An oil tank of stainless sheet needs a strong thread in two places: at a 34 mm hole in its 1.5 mm floor, for the suction elbow, and on the open end of its filler tube, 38 mm outside and 34 mm inside, for the cap. Both fittings have an M27 × 2 stud 12 mm long and seal on a flat face round it, the cap's being 40 mm across. The joints must hold hot oil without leaking, and 48 pieces are needed a year.

Sheet of 1.5 mm cannot hold an M27 thread, so I add a thick ring of the tank's kind of steel, 304, which welds to it without trouble. One shape serves both places, because hole and tube are both 34 mm inside.

A spigot 33.8 mm across and 3 mm long drops into either and centres the ring for welding. Above it a 40 mm collar, 10 mm high, covers the joint, stands 1 mm proud of the filler tube for the weld, and gives the cap a flat sealing face 39 mm across.

The thread runs right through. At 13 mm the piece is 1 mm longer than the stud, so all of the stud's thread is engaged. It is turned, tapped and parted off from bar; thread and sealing face are cut in one holding and so stand square to each other.

CAD program (build123d, mm):

```python
"""Wide boss."""

from build123d import *

LEAD_IN = 0.5
WIDE_PORT = 27
FILLER_D = 38
FILLER_WALL = 2


def outline(points, plane=Plane.XY):
    """A polygon; a third number rounds its corner."""
    with BuildSketch(plane) as sketch:
        Polygon(*[p[:2] for p in points], align=None)
        for u, v, radius in (p for p in points if len(p) == 3):
            fillet(sketch.vertices().sort_by_distance((u, v, 0))[0], radius)
    return sketch.sketch


def steps(start, sizes, lead=LEAD_IN):
    """A shaft from (diameter, end) steps, with a lead-in at each corner that stands out; a negative lead gives a bore."""
    beyond = 0 if lead > 0 else float("inf")
    radii = [beyond, *(d / 2 for d, _ in sizes), beyond]
    ends = [start, *(end for _, end in sizes)]
    section = []
    for before, r, after, x0, x1 in zip(radii, radii[1:], radii[2:], ends, ends[1:]):
        section += [(x0, r - lead), (x0 + abs(lead), r)] if (r - before) / lead > 1 else [(x0, r)]
        section += [(x1 - abs(lead), r), (x1, r - lead)] if (r - after) / lead > 1 else [(x1, r)]
    return section


def closed(outside, inside=None):
    """The section between an outside and a bore, or the axis."""
    return [*outside, *reversed(inside or [(outside[0][0], 0), (outside[-1][0], 0)])]


def upright(section):
    return [(p[1], p[0], *p[2:]) for p in section]


def turn_upright(section, mode=Mode.ADD):
    """Revolves a section of (radius, z) about Z."""
    revolve(outline(section, Plane.XZ), Axis.Z, mode=mode)


WIDE_HOLE = FILLER_D - 2 * FILLER_WALL
WIDE_BOSS = steps(-3, [(WIDE_HOLE - 0.2, 0), (40, 10)])

with BuildPart() as wide:
    turn_upright(upright(closed(WIDE_BOSS)))
    Hole(WIDE_PORT / 2)

result = wide.part
```
